- Seals a hand-tightened screw cap on the drain neck of a 10 litre pesticide tank.
- Neck: M28 x 2 outside, 21 mm bore. A 1 mm chamfer at its mouth leaves a flat ring from 21 to 26 mm in diameter.
- Cap: flat floor with a recess 28.6 mm across and 4 mm deep before the thread begins. A 13.2 mm outlet in the middle must stay open.
- Pressure: 0.02 bar, the head of a full tank, plus sloshing in flight.
- The cap comes off regularly for rinsing, so the seal is squeezed and released many times and must not fall out of place.
- Wetted by pesticides in water. 240 a year.

With so little pressure and only a hand to tighten the cap, a soft flat ring is enough, and it needs no groove in either part. EPDM stands up to water-based spray mixes and recovers after being squeezed.

The ring is 28 mm outside, so the cap's 28.6 mm recess centres it, and the narrower thread beyond keeps it in. The 19 mm hole lets it reach 1 mm inside the neck's bore all round, which covers the whole sealing face even when it lies off centre, and stays well clear of the outlet.

At 2 mm thick it fits in the recess below the thread. I reckon on 0.4 mm of squeeze, a fifth of its thickness, which takes up a slightly uneven neck. It is laser-cut from sheet, so it needs no mould and a spare is cheap.

CAD program (build123d, mm):

```python
"""Sump seal."""

from build123d import *

TANK_WALL = 3
SUMP_NECK_D, SUMP_NECK_PITCH, SUMP_NECK_L = 28, 2, 16  # M28 x 2
SUMP_HOLE = 25
NECK_SPIGOT_WALL = 2
SUMP_FLANGE = (36, 1.5)
SEAL_T = 2
LOW = (Align.CENTER, Align.CENTER, Align.MIN)


def turned(profile):
    """The solid of a (radius, height) profile about z."""
    with BuildPart() as part:
        with BuildSketch(Plane.XZ) as section:
            Polygon(*profile, align=None)
        revolve(section.sketch, Axis.Z)
    return part.part


def tube(d, bore, length):
    with BuildPart() as part:
        Cylinder(d / 2, length, align=LOW)
        Cylinder(bore / 2, length, align=LOW, mode=Mode.SUBTRACT)
    return part.part


class Neck:
    """A threaded tank neck: its flange lies on the tank at z = 0, its spigot in the tank's hole."""

    def __init__(self, d, pitch, length, flange, hole):
        self.d, self.pitch, self.length, (self.flange_d, self.flange_t) = d, pitch, length, flange
        self.spigot, self.bore = hole - 0.3, hole - 2 * NECK_SPIGOT_WALL
        self.relief_d, self.relief_top = d - 1.3 * pitch, self.flange_t + 1.5 * pitch

    def solid(self):
        r, relief, flange = self.d / 2, self.relief_d / 2, self.flange_d / 2
        return turned([(self.bore / 2, self.length), (r - 1, self.length), (r, self.length - 1), (r, self.relief_top), (relief, self.relief_top), (relief, self.flange_t),
                       (flange, self.flange_t), (flange, 0), (self.spigot / 2, 0), (self.spigot / 2, -TANK_WALL), (self.bore / 2, -TANK_WALL)])


SUMP_NECK = Neck(SUMP_NECK_D, SUMP_NECK_PITCH, SUMP_NECK_L, SUMP_FLANGE, SUMP_HOLE)
SUMP_SEAL = (SUMP_NECK_D, SUMP_NECK.bore - 2)

result = tube(*SUMP_SEAL, SEAL_T)
```
